This part closes the top of a worm gearcase, carries the motor above it and keeps the worm's upper bearing down. The datum is the worm's axis.
- Gearcase top: flat, from x -31 to 15 and 21 mm to each side. At x -31 the case steps up, and the step will be milled level with this part's top.
- Upper bearing: 26 mm outside. A 19 x 26 mm shim on it comes level with the case's top.
- Motor: spur head with a 12 mm pilot on the worm's axis. Its body is centred at x -6, with M3 threads on a 26 mm circle about that centre at 90, 150, 210 and 270 degrees.
- A cover stands on top. Four M3 screws pass through it into the case at x -18.4 and 9, y ±18.
- Upward thrust from the worm: up to 1.7 kN in a knock.
- Yearly need: 400.

The part is a flat plate, so it is laser-cut from 3 mm 5052 sheet. The laser gives the outline; the pilot and the screw holes are drilled in a jig, because they set the motor square over the worm.

The motor's screws must come from below, as its threads face down. Two of them lie partly over the bearing's ring, so proud heads would stand on the shim. I countersink all four. The M3 heads take about 1.7 mm, and 3 mm of sheet leaves 1.3 mm under them.

The 12 mm bore centres the motor by its pilot and is smaller than the shim's 19 mm hole, so the plate covers nearly all of the shim and presses the bearing down. Behind, the edge stops 0.2 mm short of the step, so that the plate seats on the case's top without jamming.

The part in FreeCAD (millimetres):

```python
"""Motor plate. Lies between gearcase and cover, carries the swing motor and holds the worm's upper bearing down through a shim, which is picked to leave no end float.
Origin on the underside, which lies on the gearcase's top; the worm's axis, the brief's datum, stands at x = 23, y = 0."""

import FreeCAD as App
import Part
from FreeCAD import Vector
from math import cos, radians, sin

CLEAR = {3: 3.4, 4: 4.5, 5: 5.5, 6: 6.6, 8: 9}
CASE_X = (-27, 38)
CASE_W = 42
CASE_STEP = -8
MODULE = 1
WHEEL_Z = 30
WORM_PD = 16
WORM_X = (MODULE * WHEEL_Z + WORM_PD) / 2
DECKPLATE_T = 3
SWING_PILOT = 12
SWING_PCD = 26
SWING_HOLES = (90, 150, 210, 270)
DOME_X = 17
SHORT_SCREWS = [(x, y) for x in (4.6, 32) for y in (-18, 18)]


def polar(r, angle):
    return r * cos(radians(angle)), r * sin(radians(angle))


def bored(points, d, depth):
    return [Part.makeCylinder(d / 2, depth, Vector(x, y, 0)) for x, y in points]


def countersunk(points, m, depth):
    r = CLEAR[m] / 2
    lead = (2.24 * m + 0.1 - CLEAR[m]) / 2
    heads = [Part.makeCone(r + lead, r, lead, Vector(x, y, 0)) for x, y in points]
    return bored(points, CLEAR[m], depth) + heads


SWING_MOTOR_SCREWS = [(DOME_X + x, y) for x, y in (polar(SWING_PCD / 2, a) for a in SWING_HOLES)]

x0, x1, w = CASE_STEP + 0.2, CASE_X[1], CASE_W / 2
plate = Part.makeBox(x1 - x0, 2 * w, DECKPLATE_T, Vector(x0, -w, 0))
corners = [e for e in plate.Edges
           if abs(e.CenterOfMass.x - x1) < 1e-4 and abs(e.CenterOfMass.z - DECKPLATE_T / 2) < 1e-4]
plate = plate.makeFillet(1, corners)

holes = bored([(WORM_X, 0)], SWING_PILOT, DECKPLATE_T)
holes += countersunk(SWING_MOTOR_SCREWS, 3, DECKPLATE_T)
holes += bored(SHORT_SCREWS, CLEAR[3], DECKPLATE_T)
for hole in holes:
    plate = plate.cut(hole)

result = plate.removeSplitter()
Part.show(result)
```
